Job: the rail to which users bolt their equipment on top of an outdoor mobile platform. Two run lengthwise, and we build 600 a year.

Datum: the deck's top face, at the rail's mid-length.

- Users bring hammer nuts for 10 mm slots, 19.5 mm long, and must be able to place them anywhere along the rail.
- The rail is held by M5 screws at x = ±179 and ±275 on its centreline. They go through the 2 mm deck into threads in the frame, and the nuts must slide past them.
- Separate end pieces begin at x = ±296.
- The side cover begins 45 mm outboard of the centreline.

Take the whole payload, 785 N, at mid-length on one rail as the worst case. Between the inner screws nothing else supports it. It stands in rain and is handled daily.

A slot that is open along the whole length calls for an extruded section. I choose 6063-T6, which extrudes well into thin hollow shapes, then saw it, drill it and anodise it.

The section is 50 × 20 mm. Its slot is 10 wide at the top and 20.5 inside, so a 19.5 mm nut can turn, and the lips are 3 mm thick. Under the nut's channel a narrower groove goes down to a 3 mm floor. The M5 heads sit there, 8 mm up at most, while the channel starts at 10, so nuts pass over them.

A closed chamber on each side, with 2.5 mm walls, saves weight. The section modulus is about 1,940 mm³, so the worst case gives 785 × 358 / 4 / 1,940 = 36 MPa, far below yield.

The length is 591 mm, which leaves 0.5 mm at each end piece.

The part in CadQuery (millimetres):

```python
"""Rail."""

import cadquery as cq

RAIL_X = 296
RAIL_W = 50
RAIL_H = 20
RAIL_WALL = 2.5
SLOT_W, SLOT_INSIDE, SLOT_LIP, SLOT_DEEP, SLOT_FLOOR = 10, 20.5, 3, 10, 3  # takes slot-10 hammer nuts, 19.5 long
RAIL_HALF = RAIL_X - 0.5  # it lies with play between its two ends
RAIL_BOLTS_X = (179, 275)
CLEAR = {3: 3.4, 4: 4.5, 5: 5.5, 6: 6.6}


def both_sides(half):
    """A whole outline from its half at +u."""
    return [*half, *[(-u, v) for u, v in reversed(half)]]


def prism(plane, outline, amount, radius):
    """Extrudes a polygon with rounded corners to both sides of the plane."""
    face = cq.Sketch().polygon([*outline, outline[0]]).vertices().fillet(radius)
    return cq.Workplane(plane).placeSketch(face).extrude(amount, both=True)


RAIL_OUTLINE = both_sides([(RAIL_W / 2, 0), (RAIL_W / 2, RAIL_H), (SLOT_W / 2, RAIL_H), (SLOT_W / 2, RAIL_H - SLOT_LIP), (SLOT_INSIDE / 2, RAIL_H - SLOT_LIP),
                           (SLOT_INSIDE / 2, RAIL_H - SLOT_DEEP), (SLOT_W / 2, RAIL_H - SLOT_DEEP), (SLOT_W / 2, SLOT_FLOOR)])
RAIL_VOIDS = [[(side * u, v) for u, v in [(SLOT_W / 2 + RAIL_WALL, RAIL_WALL), (RAIL_W / 2 - RAIL_WALL, RAIL_WALL), (RAIL_W / 2 - RAIL_WALL, RAIL_H - RAIL_WALL),
                                          (SLOT_INSIDE / 2 + RAIL_WALL, RAIL_H - RAIL_WALL), (SLOT_INSIDE / 2 + RAIL_WALL, RAIL_H - SLOT_DEEP - RAIL_WALL),
                                          (SLOT_W / 2 + RAIL_WALL, RAIL_H - SLOT_DEEP - RAIL_WALL)]] for side in (-1, 1)]
RAIL_CORNER = 0.8

rail = prism("YZ", RAIL_OUTLINE, RAIL_HALF, RAIL_CORNER)
for void in RAIL_VOIDS:
    rail = rail.cut(prism("YZ", void, RAIL_HALF, RAIL_CORNER))

bolts = (
    cq.Workplane("XY")
    .pushPoints([(end * x, 0) for end in (-1, 1) for x in RAIL_BOLTS_X])
    .circle(CLEAR[5] / 2)
    .extrude(SLOT_FLOOR)
)

result = rail.cut(bolts)
```
